This piece holds a robot's shoulder reducer and motor on one axis and closes the top of the base, whose upper face is the datum. The base has a Ø120 opening, sixteen M5 threads on Ø133 and 4 mm holes for a dowel and a zeroing pin on the same circle. Seen from above and counted anticlockwise from +x, the base's rear, the first thread is at 0°, the dowel at 191.25° and the pin at 172.5°. The reducer seats 10 mm below the datum, with a Ø110 rim and twelve M4 screws on Ø102; the motor's face lies 28 mm below it, with a Ø50 pilot and four M5 on Ø70. Grease must stay in past O-rings of 90 × 1.5 at the reducer and 54 × 1.5 at the motor. A fixed stop leaves Ø147 and a height of 10.5 mm above the datum. A jammed tool tilts the joint with 253 N m, and an end-stop blow pushes sideways with about 16 kN. Yearly need: 200.

Reducer and motor must share an axis, so both pilots are bored in one chucking of a 6061-T6 blank. Screw holes and O-ring grooves follow on the mill.

The rim is Ø146 × 10 mm and fits under the stop. Below it a Ø119.8 spigot enters the base, and a Ø84 boss reaches down to the motor's face. The reducer sinks 20 mm into a Ø110 bore. Under its seat, 11 mm of metal takes the M4 threads.

Sixteen M5 at about 8 kN each grip with 16 × 8 × 0.15 = 19 kN, more than the sideways blow. Their heads sit in counterbores 5.5 mm deep. The grooves are 1.2 mm deep and squeeze the 1.5 mm cord by a fifth. A pressed dowel fixes the flange's angle, and a 5 mm hole near it lets a zeroing pin through.

The model, in CadQuery:

```python
"""J1 flange. Carries the reducer above and the servo below; z = 0 seats on the base."""

import math
import cadquery as cq

PITCH = {3: 0.5, 4: 0.7, 5: 0.8, 6: 1, 36: 2}
CLEAR = {3: 3.4, 4: 4.5, 5: 5.5, 6: 6.6}
COUNTERBORE = {4: 8, 5: 9.5, 6: 11}
LEAD_IN = 0.5  # chamfer of pilots and seats
DOWEL_D = 4
TIGHT = 0.02
SEAL_GROOVES = {1: (1.5, 0.8), 1.5: (2, 1.2)}  # width and depth by the O-ring's cord, which is squeezed by a fifth; an O-ring is (bore, cord)
BASE_H = 156
SERVO_PILOT = 50
SERVO_PCD = 70
SERVO_SEAL = (54, 1.5)  # under the face of the J1 and J2 servos


class Hat:
    """Catalogue sizes of a hat-type strain wave unit with its crossed roller bearing (the SHF-2SH pattern); lengths count from the seat of its brim."""

    def __init__(self, d, pcd, screw, length, brim_seal):
        self.d = d
        self.pcd = pcd
        self.screw = screw
        self.length = length
        self.brim_seal = brim_seal


HAT_SCREWS = 12
J1_HAT = Hat(d=110, pcd=102, screw=4, length=34, brim_seal=(90, 1.5))
FLANGE_D, FLANGE_T, FLANGE_PCD, FLANGE_SCREWS = 146, 10, 133, 16
FLANGE_SINK, SERVO_THREAD, FLANGE_DOWEL_DEPTH = 5.5, 11, 6
FLANGE_SPIGOT, FLANGE_SPIGOT_L, FLANGE_PLAY, FLANGE_BOSS, FLANGE_DEPTH = 120, 21, 0.2, 84, 28
ARM_Z = 177
ARM_SEAT_Z = 3
J1_HAT_Z = ARM_Z + ARM_SEAT_Z - J1_HAT.length
MASTER_CLEAR = 5
MASTER_TURN = 7.5


def turned(*outline):
    """A solid of revolution about z, from its (radius, z) outline."""
    return cq.Workplane("XZ").polyline(outline).close().revolve(360, (0, 0, 0), (0, 1, 0))


def drill_depth(d, thread):
    """Full-diameter depth of the tap drill under a blind thread."""
    return thread + 2 * PITCH[d]


def tapped_hole(d, thread):
    """A blind metric thread going up from z = 0, with the tap drill's run-out and point beyond it."""
    core, depth = (d - PITCH[d]) / 2, drill_depth(d, thread)
    return turned((0, 0), (d / 2, 0), (d / 2, thread), (core, thread), (core, depth), (0, depth + 0.36 * core))


def dowel_hole(d, depth):
    """A blind reamed hole going up from z = 0, with the drill's run-out and point beyond it."""
    r, core = d / 2, round(d) / 2 - 0.1
    return turned((0, 0), (r + 0.3, 0), (r, 0.3), (r, depth), (core, depth), (core, depth + 0.6), (0, depth + 0.6 + 0.36 * core))


def seal_groove(seal, z, way):
    """The face groove that seats an O-ring, cut from height z up (way = 1) or down (way = -1)."""
    width, depth = SEAL_GROOVES[seal[1]]
    inner, outer = ((sum(seal) + side * width) / 2 for side in (-1, 1))
    return cq.Workplane("XY", origin=(0, 0, z)).circle(outer).circle(inner).extrude(way * depth)


def swung(angle, x):
    """A point on the x axis turned about the origin."""
    a = math.radians(angle)
    return x * math.cos(a), x * math.sin(a)


FLANGE_DOWEL, J1_MASTER = (swung(180 + turn, FLANGE_PCD / 2) for turn in (180 / FLANGE_SCREWS, -MASTER_TURN))  # between the front screws

seat = J1_HAT_Z - BASE_H
pilot_r, boss_r, hat_r, flange_r = SERVO_PILOT / 2, FLANGE_BOSS / 2, J1_HAT.d / 2, FLANGE_D / 2
spigot_r = (FLANGE_SPIGOT - FLANGE_PLAY) / 2

# Flange, spigot and boss, with the reducer's seat and the servo's pilot
flange = turned(
    (pilot_r, seat),
    (pilot_r, -FLANGE_DEPTH + LEAD_IN),
    (pilot_r + LEAD_IN, -FLANGE_DEPTH),
    (boss_r - LEAD_IN, -FLANGE_DEPTH),
    (boss_r, -FLANGE_DEPTH + LEAD_IN),
    (boss_r, -FLANGE_SPIGOT_L),
    (spigot_r - LEAD_IN, -FLANGE_SPIGOT_L),
    (spigot_r, -FLANGE_SPIGOT_L + LEAD_IN),
    (spigot_r, 0),
    (flange_r, 0),
    (flange_r, FLANGE_T - LEAD_IN),
    (flange_r - LEAD_IN, FLANGE_T),
    (hat_r + LEAD_IN, FLANGE_T),
    (hat_r, FLANGE_T - LEAD_IN),
    (hat_r, seat),
)
flange = flange.cut(seal_groove(J1_HAT.brim_seal, seat, -1)).cut(seal_groove(SERVO_SEAL, -FLANGE_DEPTH, 1))

# Screws to the base, master hole and dowel
flange = (
    flange.faces(">Z")
    .workplane(origin=(0, 0, FLANGE_T))
    .polarArray(FLANGE_PCD / 2, 0, 360, FLANGE_SCREWS)
    .cboreHole(CLEAR[5], COUNTERBORE[5], FLANGE_SINK)
    .faces(">Z")
    .workplane(origin=(0, 0, FLANGE_T))
    .pushPoints([J1_MASTER])
    .hole(MASTER_CLEAR)
)
flange = flange.cut(dowel_hole(DOWEL_D - TIGHT, FLANGE_DOWEL_DEPTH).translate((*FLANGE_DOWEL, 0)))

# Screws of the reducer
flange = flange.cut(
    cq.Workplane("XY", origin=(0, 0, seat))
    .polarArray(J1_HAT.pcd / 2, 0, 360, HAT_SCREWS)
    .circle(J1_HAT.screw / 2)
    .extrude(-(seat + FLANGE_SPIGOT_L))
)

# Screws of the servo
servo_hole = tapped_hole(5, SERVO_THREAD).val()
flange = flange.cut(
    cq.Workplane("XY", origin=(0, 0, -FLANGE_DEPTH))
    .polarArray(SERVO_PCD / 2, 45, 360, 4)
    .eachpoint(lambda loc: servo_hole.moved(loc), True)
)

result = flange
```
